- Upper half of a small propeller's hub: it keeps two swinging blades on their hinge pins. Users take it off to change blades.
- Datum: rotor axis, z 0 at the top of the pins.
- Pins: 2.2 mm across, 5 mm either side of the axis, on a line that passes 0.06 mm beside it to balance the hub; this piece is centred on that line. Each takes a 1.2 x 4 screw from above, with a head 2.3 mm across and 1 mm high.
- Blade eyes: 4.4 mm across, topping out at z −0.1.
- The rotor shaft ends flush at z 0.
- Room above: 2.4 mm, when the craft is folded.
- At 16,000 rpm a 0.2 g blade with its centre 16 mm out pulls its pin with 9 N; this piece takes about half.
- 400,000 a year.

Both blades must come off with two screws, so one bar spans both pins. It is nylon, which stands knocks, moulded with a flat underside that closes the hinges.

The bar is 15 x 5.2 mm with round ends, so it covers the 4.4 mm blade eyes. At 0.75 mm thick it leaves 3.25 mm of each screw in its pin. Half the blade's pull, 4.5 N, over the 3.9 x 0.75 mm beside a screw hole is 1.5 MPa, which is little for nylon.

An oval rim, 0.5 mm high, stiffens the bar and surrounds the lower half of the screw heads in 2.5 mm recesses. The heads top out at 1.75 mm, inside the room above. The holes are 1.32 mm, so the screws pass freely and thread only in the pins.

CAD program (CadQuery, mm):

```python
"""Hub bar. The brief's z 0 is z 20.4 here; the origin lies midway between the pins, 0.06 mm beside the rotor axis."""

import cadquery as cq

HUB_L = 15
HUB_W = 5.2
HINGE_X = 5
BAR_Z = 20.4
BAR_T = 0.75

top = BAR_Z + BAR_T
hinges = [(-HINGE_X, 0), (HINGE_X, 0)]

bar = (
    cq.Workplane("XY", origin=(0, 0, BAR_Z))
    .slot2D(HUB_L, HUB_W)
    .extrude(BAR_T)
    .edges(">Z")
    .fillet(0.25)
)

# Oval rim round a recess and the screws' heads
rim = (
    cq.Workplane("XY", origin=(0, 0, top))
    .slot2D(HUB_L - 1.3, HUB_W - 1.3)
    .pushPoints([(0, 0)])
    .rect(5.6, 2.5)
    .pushPoints(hinges)
    .circle(1.25)
    .extrude(0.5)
)

holes = (
    cq.Workplane("XY", origin=(0, 0, BAR_Z))
    .circle(0.45)
    .pushPoints(hinges)
    .circle(0.66)
    .extrude(BAR_T)
)

result = bar.union(rim).cut(holes)
```
